An 8 mm cable hangs inside the moving mast of a driverless forklift and sways when the truck brakes. It must not rub on the edges of the mast's two cross ties, at 63 to 185 mm and 1,751 to 1,787 mm above the floor with the mast down. Design a guard for the cable, to be held by the ties' rear faces: the cable hangs 45 mm behind these faces, a clamp that travels with the load comes within 35 mm of them, and a square stay begins 23.5 mm to one side of the cable. The cable's sheave reaches down to 1,924 mm; the yearly need is 150.

The cable can't run inside a closed duct, since a clamp travels along it. An open channel in front of it is enough: when the cable sways forward it falls between two lips and touches smooth steel, where it would otherwise meet the ties' edges.

Stock channel of 30 × 30 × 5 mm in S235 fits. Its lips end 30 mm from the ties, so the clamp passes with 5 mm to spare, and the hanging cable stays 11 mm clear of them at rest. The 20 mm opening is wide enough to catch an 8 mm cable, and the outside stays 8.5 mm from the stay.

It is sawn to 1,780 mm and runs from 100 to 1,880 mm above the floor. That overlaps both ties, to which its back is welded, and leaves 44 mm below the sheave. No holes or bends are needed.

The part in FreeCAD (millimetres):

```python
"""Cable trough. z = 0 is its lower end, 100 mm above the floor with the mast down; +y points to the rear."""

import FreeCAD as App
import Part
from FreeCAD import Vector

TROUGH = (30, 30, 5)
TROUGH_Z = (100, 1880)


def make_channel(wide, high, wall, long):
    """A channel along z with its back on y = 0, open to +y."""
    outer = Part.makeBox(wide, high, long, Vector(-wide / 2, 0, 0))
    inner = Part.makeBox(wide - 2 * wall, high - wall, long, Vector(wall - wide / 2, wall, 0))
    return outer.cut(inner)


result = make_channel(*TROUGH, TROUGH_Z[1] - TROUGH_Z[0])
Part.show(result)
```
